This link of a welding robot joins the shoulder drive to the elbow drive, on parallel axes 600 mm apart. The shoulder's output face is the datum: Ø140 mm, fifteen M8 threads in three clusters (nine on 56 mm radius, six on 41 mm), 1,250 N m at peak; the elbow's lies 2 mm nearer the turret, Ø100 mm with nine M8 on 36 mm radius, 412 N m. Between its screw clusters each face has a dowel hole, Ø10 mm on 56 mm radius at the shoulder and Ø8 on 36 at the elbow, and a grease way, on 36 and 30 mm radius. A Ø21.4 mm lead bundle and a Ø13 mm welding cable must pass from joint to joint sheltered from spatter. End-stop buffers with M8 studs, Ø30 and Ø25 mm, hit with 30 kN at 123 mm from the shoulder axis, towards the elbow, and with 19 kN at 92 mm from the elbow axis, 22° behind the line to the shoulder, 23.5 and 21 mm on the turret's side of the datum. Yearly number: 500.

The cables want a hollow link and the drives want it light, so I cast it in A356 round a sand core, with 8 mm walls. An arched outer wall makes room for the cables, which enter by a mouth at each end.

The waist is 86 mm wide and 77 deep. Its two side walls alone carry the 1,250 N m peak with about 52 MPa.

At the hubs the screws clamp 20 mm of metal at the shoulder and 16 at the elbow. With 20 kN a screw and a friction of 0.1, the shoulder joint holds 1,500 N m; a reamed hole in each hub takes a dowel for shocks. The screws need hardened Ø15 mm washers, which press the casting with 177 MPa; bare heads would press it with 289 and sink in. Round recesses centre both carriers.

The stop lugs are cast on. At their roots the blows bend the 36 mm shoulder lug with 74 MPa and the 26 mm elbow lug with 91.

CAD program (CadQuery, mm):

```python
"""Lower arm. The shoulder axis is the y axis, the elbow's lies at z = 600, and x is forward. The datum, the shoulder's output face, is at y = -102, with the turret toward +y."""

import math
import cadquery as cq

PITCH = {5: 0.8}
CLEARANCE = {8: 9}
LEAD_IN = 0.6
STOCK = 2.5  # a cut with a lead-in runs on so far beyond it


class Hub:
    """A round hub of an outline; a negative radius makes it hollow."""

    def __init__(self, u, v, r):
        self.u, self.v, self.r = u, v, r


def side(y, z=0):
    """The workplane at y, with u forward and v up."""
    return cq.Workplane("XZ", origin=(0, y, z))


def polar(r, angle):
    return r * math.cos(math.radians(angle)), r * math.sin(math.radians(angle))


def block(u0, u1, v0, v1, r):
    return [(u1, v1, r), (u0, v1, r), (u0, v0, r), (u1, v0, r)]


def outline(on, shape, inset=0, least=1):
    """A closed wire, anticlockwise through corners (u, v, radius) and round hubs, moved inward by inset."""
    nodes = [(n.u, n.v, n.r) if isinstance(n, Hub) else (n[0], n[1], 0) for n in shape]
    sides = []
    for (ua, va, ra), (ub, vb, rb) in zip(nodes, nodes[1:] + nodes[:1]):
        normal = math.atan2(vb - va, ub - ua) - math.acos((ra - rb) / math.hypot(ub - ua, vb - va))
        sides.append((normal, ua * math.cos(normal) + va * math.sin(normal) + ra - inset))
    bends = []
    for node, (a, da), (b, db) in zip(shape, sides[-1:] + sides[:-1], sides):
        turn = (b - a) % math.tau
        if isinstance(node, Hub):
            u, v, r, turn = node.u, node.v, node.r - inset, turn - math.tau * (node.r < 0)
        else:
            turn -= math.tau * (turn > math.pi)
            r = math.copysign(node[2] and max(node[2] - math.copysign(1, turn) * inset, least if turn > 0 else 1), turn)
            u = ((da - r) * math.sin(b) - (db - r) * math.sin(a)) / math.sin(turn)
            v = ((db - r) * math.cos(a) - (da - r) * math.cos(b)) / math.sin(turn)
        bends.append([(u + r * math.cos(t), v + r * math.sin(t)) for t in (a, a + turn / 2, a + turn)])
    wire = on.moveTo(*bends[0][0])
    for (start, middle, end), following in zip(bends, bends[1:] + bends[:1]):
        if math.dist(start, end) > 1e-6:
            wire = wire.threePointArc(middle, end)
        wire = wire.lineTo(*following[0])
    return wire.close()


def tapered(sections, edges=(0, 0)):
    """A loft toward -y through (y, shape, inset), with its first and last rim rounded."""
    wires = [outline(side(y), shape, inset, max(edges) + 1).val() for y, shape, inset in sections]
    solid = cq.Workplane(obj=cq.Solid.makeLoft(wires, True))
    for end, radius in zip((">Y", "<Y"), edges):
        if radius:
            solid = solid.faces(end).edges().fillet(radius)
    return solid


def drafted(shape, parting, end, angle, edges=(0, 0)):
    """A shape pulled from the parting plane to end, narrowing by the draft."""
    slope = math.tan(math.radians(angle))
    return tapered([(y, shape, abs(y - parting) * slope) for y in sorted((parting, end), reverse=True)], edges)


def pilot(d, y, z, height):
    """The cutter for a bore toward +y with a lead-in at its mouth."""
    r, c = d / 2, LEAD_IN
    return (
        cq.Workplane("XY", origin=(0, y, z))
        .polyline([(0, 0), (r, 0), (r, height - c), (r + c, height), (r + c, height + STOCK), (0, height + STOCK)])
        .close()
        .revolve(360, (0, 0, 0), (0, 1, 0))
    )


def reamed(d, depth):
    """Sizes for cboreHole: the drill that goes before a reamer, and the reamed part."""
    return d - 0.2, d, depth, depth + 1


def tapped(d, depth):
    """Sizes for cboreHole: the drill that goes before a tap, and the thread."""
    return d - PITCH[d], d, depth, depth + 3 * PITCH[d]


ARM_LENGTH = 600
J2_CARRIER, J2_FACE = 140, 49
J2_OUTPUT_SPOTS = [polar(r, cluster + a) for cluster in (30, 150, 270) for r, a in ((56, -16), (56, 0), (56, 16), (41, -11), (41, 11))]
J3_CARRIER, J3_FACE = 100, 34
J3_OUTPUT_SPOTS = [polar(36, cluster + a) for cluster in (90, 210, 330) for a in (-25, 0, 25)]
GREASE_PLUG = 8
J3_LUG_TURN = 22
J2_SEAT = -53
ARM_INNER, ARM_PARTING, ARM_OUTER, ARM_WALL = -94, -104, -157, 8
J2_OUTPUT, J2_POCKET = J2_SEAT - J2_FACE, -122
J3_SEAT = -66
J3_OUTPUT, J3_POCKET = J3_SEAT - J3_FACE, -116
# the stops' lugs: y, width, buffer diameter and place
ARM_LUGS = [
    (-78.5, 36, 30, cq.Location((0, 0, 123))),
    (-81, 26, 25, cq.Location((0, 0, ARM_LENGTH), (0, 1, 0), J3_LUG_TURN) * cq.Location((0, 0, -92))),
]
HUMP_OUT, HUMP_ENDS, MOUTH_HALVES = -177, (114, 518), (42, 31)  # between the pockets the outer wall is arched over the harness
CLAMP_SEATS, CLAMP_SCREWS = [(J2_POCKET, 97), (J3_POCKET, 546)], [(-25, 0), (25, 0)]  # a clamp holds the harness at each mouth
ARM_SHAPE = [Hub(0, 0, 86), Hub(943, 355, -900), Hub(0, ARM_LENGTH, 65), Hub(-943, 355, -900)]
ARM_NOTCHES = [(78, 34), (59, 570)]
LOW_POCKET = [Hub(0, 0, 69.5), (46, 112, 16), (-46, 112, 16)]
TOP_POCKET = [Hub(0, ARM_LENGTH, 50), (-33, 520, 14), (33, 520, 14)]
J2_DOWEL_ANGLE, J3_DOWEL_ANGLE = 210, 150
J2_DOWEL, J2_DOWEL_SPOT, J3_DOWEL, J3_DOWEL_SPOT = (10, 24), polar(56, J2_DOWEL_ANGLE), (8, 20), polar(36, J3_DOWEL_ANGLE)


def arm_outside():
    sections = [(ARM_INNER, ARM_SHAPE, 0.5), (ARM_PARTING, ARM_SHAPE, 0), (ARM_OUTER, ARM_SHAPE, 5.5)]
    waist = [(ARM_INNER + 20, 150, 0), (ARM_INNER + 20, 490, 0), (ARM_INNER + 1, 490, 0), (ARM_INNER - 6, 400, 400), (ARM_INNER - 6, 240, 400), (ARM_INNER + 1, 150, 0)]
    hump = tapered([(ARM_OUTER + 1, ARM_SHAPE, 9.5), (HUMP_OUT, ARM_SHAPE, 24)], (0, 8)).intersect(
        drafted(block(-100, 100, *HUMP_ENDS, 0), ARM_OUTER + 2, ARM_OUTER - 28, 8)
    )
    notch = cq.Solid.makeCone(7, 11, 14)
    part = (
        tapered(sections, (2.5, 4))
        .union(hump)
        .cut(outline(cq.Workplane("YZ", origin=(-100, 0, 0)), waist).extrude(200))
        .cut(side(ARM_OUTER + 13).pushPoints(ARM_NOTCHES).eachpoint(lambda loc: notch.moved(loc), True))
    )
    for y, wide, d, place in ARM_LUGS:
        lug = drafted(block(-wide / 2 - 2, wide / 2 + 2, -d / 2 - 1, d / 2 + 1, 2), ARM_INNER - 2, y + d / 2, 1.1)
        part = part.union(lug.val().moved(place))
    return part


def arm_mouths():
    """The arches through the ends of the hump."""
    return [
        outline(
            cq.Workplane("XY", origin=(0, 0, end - 16)),
            [(wide, ARM_OUTER + 12, 0), (-wide, ARM_OUTER + 12, 0), (8 - wide, HUMP_OUT + ARM_WALL + 0.5, 10), (wide - 8, HUMP_OUT + ARM_WALL + 0.5, 10)],
        ).extrude(32)
        for end, wide in zip(HUMP_ENDS, MOUTH_HALVES)
    ]


def arm_room():
    """The two hub pockets and the hollow between them."""
    depth = [(J2_POCKET - 4, 95, 0), (J2_POCKET - 4, 140, 8), (ARM_INNER - 6 - ARM_WALL, 160, 8), (ARM_INNER - 6 - ARM_WALL, 478, 8), (J3_POCKET - 4, 496, 8), (J3_POCKET - 4, 535, 0),
             (ARM_OUTER + ARM_WALL, 535, 0), (ARM_OUTER + ARM_WALL, 95, 0)]
    hump = tapered([(ARM_OUTER + ARM_WALL + 4, ARM_SHAPE, 13), (HUMP_OUT + ARM_WALL, ARM_SHAPE, 27.5)], (0, 4)).intersect(
        outline(side(0), block(-100, 100, HUMP_ENDS[0] + 11, HUMP_ENDS[1] - 11, 0)).extrude(200)
    )
    part = (
        tapered([(ARM_PARTING, ARM_SHAPE, ARM_WALL), (ARM_OUTER + ARM_WALL, ARM_SHAPE, ARM_WALL + 4.8)], (4, 4))
        .intersect(outline(cq.Workplane("YZ", origin=(-100, 0, 0)), depth).extrude(200))
        .union(hump)
    )
    for mouth in arm_mouths():
        part = part.union(mouth)
    return (
        part
        .union(drafted(LOW_POCKET, ARM_OUTER, J2_POCKET - 2, 5, (2, 0)))
        .union(drafted(TOP_POCKET, ARM_OUTER, J3_POCKET - 2, 5, (2, 0)))
    )


part = arm_outside().cut(arm_room())

# J2 and J3 pilots
part = part.cut(pilot(J2_CARRIER, J2_OUTPUT, 0, ARM_INNER - J2_OUTPUT))
part = part.cut(pilot(J3_CARRIER, J3_OUTPUT, ARM_LENGTH, ARM_INNER - J3_OUTPUT))

# lug flanks and stop buffers
for y, wide, d, place in ARM_LUGS:
    flanks = (
        side(ARM_INNER - 1.5)
        .pushPoints([(-wide / 2 - 10, 0), (wide / 2 + 10, 0)])
        .rect(20, d + 21)
        .extrude(-(d + 4))
        .edges("|Y")
        .fillet(8)
    )
    buffer_hole = cq.Workplane("YZ", origin=(0, y, 0)).circle(8 / 2).extrude(wide / 2, both=True)
    part = part.cut(flanks.val().moved(place)).cut(buffer_hole.val().moved(place))

# J2 and J3 screw faces
part = part.cut(side(J2_POCKET).circle(129 / 2).extrude(4))
part = part.cut(side(J3_POCKET, ARM_LENGTH).circle(89 / 2).extrude(4))

# clamp seats and the harness clamps' screws
for y, z in CLAMP_SEATS:
    part = part.cut(side(y, z).rect(68, 22).extrude(4).edges("|Y").fillet(8))
    part = part.copyWorkplane(side(y, z)).pushPoints(CLAMP_SCREWS).cboreHole(*tapped(5, 11.5))

# carrier screws and grease ports
part = (
    part
    .copyWorkplane(side(J2_POCKET))
    .pushPoints(J2_OUTPUT_SPOTS)
    .hole(CLEARANCE[8], J2_OUTPUT - J2_POCKET)
    .copyWorkplane(side(J2_POCKET))
    .pushPoints([(0, 36)])
    .hole(GREASE_PLUG, J2_OUTPUT - J2_POCKET)
    .copyWorkplane(side(J3_POCKET, ARM_LENGTH))
    .pushPoints(J3_OUTPUT_SPOTS)
    .hole(CLEARANCE[8], J3_OUTPUT - J3_POCKET)
    .copyWorkplane(side(J3_POCKET, ARM_LENGTH))
    .pushPoints([polar(30, 30)])
    .hole(GREASE_PLUG, J3_OUTPUT - J3_POCKET)
)

# J2 and J3 dowels
part = (
    part
    .copyWorkplane(cq.Workplane("ZX", origin=(J2_DOWEL_SPOT[0], J2_OUTPUT, J2_DOWEL_SPOT[1])))
    .pushPoints([(0, 0)])
    .cboreHole(*reamed(J2_DOWEL[0], J2_DOWEL[1] / 2))
    .copyWorkplane(cq.Workplane("ZX", origin=(J3_DOWEL_SPOT[0], J3_OUTPUT, ARM_LENGTH + J3_DOWEL_SPOT[1])))
    .pushPoints([(0, 0)])
    .cboreHole(*reamed(J3_DOWEL[0], J3_DOWEL[1] / 2))
)

# the holes that take the pins of a gauge when their axis stands at zero
for hub in ARM_SHAPE[::2]:
    part = (
        part
        .copyWorkplane(cq.Workplane("ZY", origin=(-hub.r - 1, ARM_PARTING - 6, hub.v)))
        .pushPoints([(0, 0)])
        .cboreHole(*reamed(3, 6))
    )

result = part
```
